Round the camera port of an underwater drone the clear window would show the works behind it. A thin black frame is wanted to hide the port's edge without entering the picture.

Datum: the lens's axis on the port's flat outer face.

- Port: a round recess, Ø25.5 mm at its floor. The recess wall is about 2.2 mm high at the sides, but only 0.2 mm at top and bottom.
- Camera's view: leaves the port's face within 10.7 mm of the axis and spreads at 41° to it.
- Nothing may pierce or stress the window, which carries 1.2 MPa of water.
- The frame itself lies outside in the water, so pressure doesn't bend it; sun, salt and wiping wear it.
- Yearly need: 3,000.

Because the view widens as it leaves the port, every bit of thickness costs width. At 0.5 mm the edge ray stands 10.7 + 0.5 x tan 41° = 11.1 mm from the axis. The bore is therefore 22.8 mm, which stays outside that ray even when the ring lies off centre.

The outside is 25.3 mm, so the recess centres the ring with 0.1 mm of play all round, and no jig is needed. That leaves a band 1.25 mm wide.

That play sets the bore. One of 22.3 mm would clear the edge ray only while the ring is centred: stuck down hard to one side, its edge would stand 11.15 - 0.1 = 11.05 mm from the axis, about 0.08 mm inside the ray, and could enter the picture. At 22.8 mm the edge stays at least 11.4 - 0.1 = 11.3 mm out.

Black polycarbonate sheet with adhesive on its back suits this: a steel-rule die cuts both circles at a stroke, and the ring sticks on without holes or clamping force in the window. A moulded ring would need its own tool and gain nothing in so flat a shape.

At top and bottom the ring stands about 0.3 mm proud of the shallow recess, where wiping may in time catch its edge.

The model, in CadQuery:

```python
"""Lens bezel."""

import cadquery as cq

BEZEL_D, BEZEL_BORE, BEZEL_T = 25.3, 22.8, 0.5  # the bore clears the lens's view even with the ring hard to one side of its recess; the black hood behind the port fills out the ring

result = cq.Workplane("XY").circle(BEZEL_D / 2).circle(BEZEL_BORE / 2).extrude(BEZEL_T)
```
